- Holds a magnetic catch above a vented door in a cart's outer panel.
- Datum: the panel's inner face; the panel is 1.5 mm steel sheet.
- The catch hangs underneath by two screws, 28 mm apart and 29 mm behind the datum. Its plate is 3 mm thick with 3.4 mm holes, and it reaches 37 mm back. Its magnet's face lies 8.5 mm ahead of the screws.
- The magnet has to touch the rim of the shut door, whose edge lies 13.5 mm behind the datum.
- The catch's top must lie 3 mm above the door's upper edge. The wall behind the panel has its opening's edge 10 mm above the door, and the part has to pass under that.
- Pull: 40 N toward the door, about 9 mm below the catch's top.
- Indoors. 40 a year.

A small shelf is all the catch needs. It is a flat piece of 3 mm S235, laser cut, 44 mm wide and 38 mm deep, welded to the panel by its straight edge. A bent bracket would only add a foot.

The thickness suits both sides. Under the wall's edge 4 mm stay free, and an M3 thread through 3 mm has six turns. So the two holes are tapped, and no nuts have to be held above the door.

The catch's 40 N pulls mostly along the plate. Acting 9 mm below the lug's underside, and so 10.5 mm below its middle, it bends the root with 420 N mm over 66 mm³, or about 6 MPa.

Both holes lie 22 mm behind the panel's inner face, not at the 29 mm asked for. At 29 mm the magnet's face would stand 20.5 mm behind the panel, 7 mm short of the door's rim, and across that gap little would be left of the 40 N. At 22 mm it stands 22 - 8.5 = 13.5 mm behind the panel, and touches the rim.

With its screws at 22 mm the catch ends 30 mm behind the panel instead of 37, and the depth of 38 mm covers it. The free corners are rounded to 5 mm, as hands reach in there. The lug is powder coated with the panel, its threads masked.

CAD program (build123d, mm):

```python
"""Catch lug."""

import math
from functools import cache, wraps
from build123d import *

STEEL = "mild steel S235"
WHITE = "#f6f8fc paint"


def ring(pcd, count, start=0, centre=(0, 0)):
    turns = [math.radians(start + 360 * k / count) for k in range(count)]
    return [(centre[0] + pcd / 2 * math.cos(a), centre[1] + pcd / 2 * math.sin(a)) for a in turns]


LUG_T = 3
CATCH_PITCH = 28
WAY = {"+X": Vector(1, 0, 0), "-X": Vector(-1, 0, 0), "+Y": Vector(0, 1, 0), "-Y": Vector(0, -1, 0), "+Z": Vector(0, 0, 1), "-Z": Vector(0, 0, -1)}
CENTRE = [(0, 0)]


def across(axis, at):
    return {"X": Plane.YZ.offset(at), "Y": Plane.XZ.offset(-at), "Z": Plane.XY.offset(at)}[axis]


def discs(d, at=CENTRE):
    with BuildSketch() as s:
        with Locations(*at):
            Circle(d / 2)
    return s.sketch


def figure(points):
    """A polygon of (u, v) or (u, v, corner radius)."""
    if sum(a[0] * b[1] - a[1] * b[0] for a, b in zip(points, [*points[1:], points[0]])) < 0:
        points = points[::-1]
    with BuildSketch() as s:
        Polygon(*[p[:2] for p in points], align=None)
        for u, v, r in (p for p in points if len(p) > 2):
            fillet(s.vertices().sort_by_distance((u, v, 0))[0], r)
    return s.sketch


def pad(axis, a, b, sketch, mode=Mode.ADD):
    extrude(across(axis, min(a, b)) * sketch, amount=abs(b - a), dir=WAY["+" + axis], mode=mode)


def pocket(axis, a, b, sketch):
    pad(axis, a, b, sketch, Mode.SUBTRACT)


def drill(axis, a, b, d, at=CENTRE):
    pocket(axis, a, b, discs(d, at))


PIECES = {}


def listed(name, part, **facts):
    PIECES[name], part.label = facts, name
    return part


def piece(**facts):
    """Enters what a make_ function builds in the list of pieces, under the function's name."""
    def enter(make):
        folder = make.__name__[5:]
        own = facts if "bought" in facts else {"folder": folder, **facts}
        return cache(wraps(make)(lambda: listed(folder.replace("_", " ").capitalize(), make(), **own)))
    return enter


@piece(material=STEEL, finish=WHITE)
def make_catch_lug():  # powder coated with the panel, its threads masked
    with BuildPart() as p:
        pad("Z", 0, LUG_T, figure([(-22, 0), (22, 0), (22, 38, 5), (-22, 38, 5)]))
        drill("Z", 0, LUG_T, 3, ring(CATCH_PITCH, 2, 0, (0, 22)))  # puts the magnet's face, 8.5 ahead, on the door's rim
    return p.part


result = make_catch_lug()
```
